At the bottom of a grease pump that stands on the floor of a pail, this part lets grease into the pump's tube and holds it there against 60 bar, a thrust of 5.2 kN. Heights count from the tube's lower end. The tube is 35 mm outside; inside it has a plain mouth of 33.2 mm up to 8 mm, an M33x1 thread up to 20 mm, then a 32 mm bore. The piston, 31.7 mm across with a flat underside, has to be stopped 26.5 mm up. A follower with a 35.3 mm bore and a 35 mm O-ring is passed over this part from below, so nothing may exceed 35 mm. There is room for 15 mm below the tube. The grease is NLGI 0 to 2 and should be taken from close to the floor. Yearly need: 2,000.

Stiff grease needs wide passages and a valve that tolerates dirt, so I use an 18 mm steel ball on a 90° seat over a 12 mm inlet. Free-cutting steel is turned, milled and zinc plated.

An 18.4 mm chamber guides the ball, and four 11 mm flutes carry the grease round it. A 3 mm spring pin across the body limits the lift to 3.3 mm.

The skirt stands on the floor and has four notches, 12 mm wide and 7 mm high. It tapers to 31 mm, to lead the follower's seal over it.

A 30 x 1.5 O-ring seals in the tube's plain mouth, below the thread, with a 1.25 mm deep gland that squeezes it by 17%. The upper rim ends 26.5 mm up the tube and stops the piston, 4.5 mm clear of the pin.

CAD program (CadQuery, mm):

```python
"""Foot valve. z = 0 is the skirt's tip on the pail's floor; the tube's lower end is at z = 12."""

import cadquery as cq

EDGE = 0.5  # edge break
LEAD = 1  # lead-in of threads and bores
RELIEF = 2  # width of thread reliefs
TUBE_D = 35
FOOT_THREAD = 33
TUBE_MOUTH_L = 8
FOOT_H, FOOT_COLLAR, FOOT_THREAD_END, FOOT_SPIGOT_D, FOOT_RELIEF_D = 38.5, 12, 30, 31.7, 31.4
SKIRT_BORE, SKIRT_TIP, NOTCH_W, NOTCH_H = 27, 31, 12, 7
FOOT_INLET = 12
FOOT_CHAMBER = 18.4
FOOT_SEAT = 12
BYPASS_D, BYPASS_R, BYPASSES = 11, 7, 4
STOP_PIN_D = 3
STOP_PIN_Z = 32.5
FOOT_GROOVE_D = 30.7
FOOT_GROOVE_Z = 15
FOOT_GROOVE_W = 2.15
FOOT_RELIEF_Z = FOOT_COLLAR + TUBE_MOUTH_L - RELIEF / 2
FOOT_SEAT_TOP = FOOT_SEAT + (FOOT_CHAMBER - FOOT_INLET) / 2


def turned(*points):
    """A revolved outline of (diameter, z) corners."""
    outline = cq.Workplane("XZ").polyline([(d / 2, z) for d, z in points]).close()
    return outline.revolve(360, (0, 0, 0), (0, 1, 0))


def groove(d0, d1, z, width):
    return cq.Workplane("XY", origin=(0, 0, z)).circle(d1 / 2).circle(d0 / 2).extrude(width)


foot = (
    turned((0, 0), (SKIRT_TIP, 0), (TUBE_D, NOTCH_H + LEAD), (TUBE_D, FOOT_COLLAR), (FOOT_THREAD, FOOT_COLLAR),
           (FOOT_THREAD, FOOT_THREAD_END - LEAD), (FOOT_SPIGOT_D, FOOT_THREAD_END), (FOOT_SPIGOT_D, FOOT_H), (0, FOOT_H))
    .faces(">Z").edges().chamfer(EDGE)
    .cut(groove(FOOT_RELIEF_D, TUBE_D, FOOT_RELIEF_Z, RELIEF))
    .cut(groove(FOOT_GROOVE_D, TUBE_D, FOOT_GROOVE_Z, FOOT_GROOVE_W))
    .cut(turned((0, 0), (SKIRT_BORE, 0), (SKIRT_BORE, NOTCH_H), (FOOT_INLET, NOTCH_H), (FOOT_INLET, FOOT_SEAT),
                (FOOT_CHAMBER, FOOT_SEAT_TOP), (FOOT_CHAMBER, FOOT_H), (0, FOOT_H)))
)

# the grease passes the ball in flutes, and the ribs between them guide it
flute = (
    cq.Workplane("XY", origin=(0, 0, FOOT_SEAT_TOP + EDGE))
    .center(BYPASS_R, 0)
    .circle(BYPASS_D / 2)
    .extrude(FOOT_H - FOOT_SEAT_TOP - EDGE)
)
for i in range(BYPASSES):
    foot = foot.cut(flute.rotate((0, 0, 0), (0, 0, 1), 45 + i * 360 / BYPASSES))

foot = (
    foot
    .cut(cq.Workplane("XY").box(2 * TUBE_D, NOTCH_W, 2 * NOTCH_H))
    .cut(cq.Workplane("XY").box(NOTCH_W, 2 * TUBE_D, 2 * NOTCH_H))
    .cut(cq.Workplane("YZ", origin=(0, 0, STOP_PIN_Z)).circle(STOP_PIN_D / 2).extrude(TUBE_D / 2, both=True))
)

result = foot
```
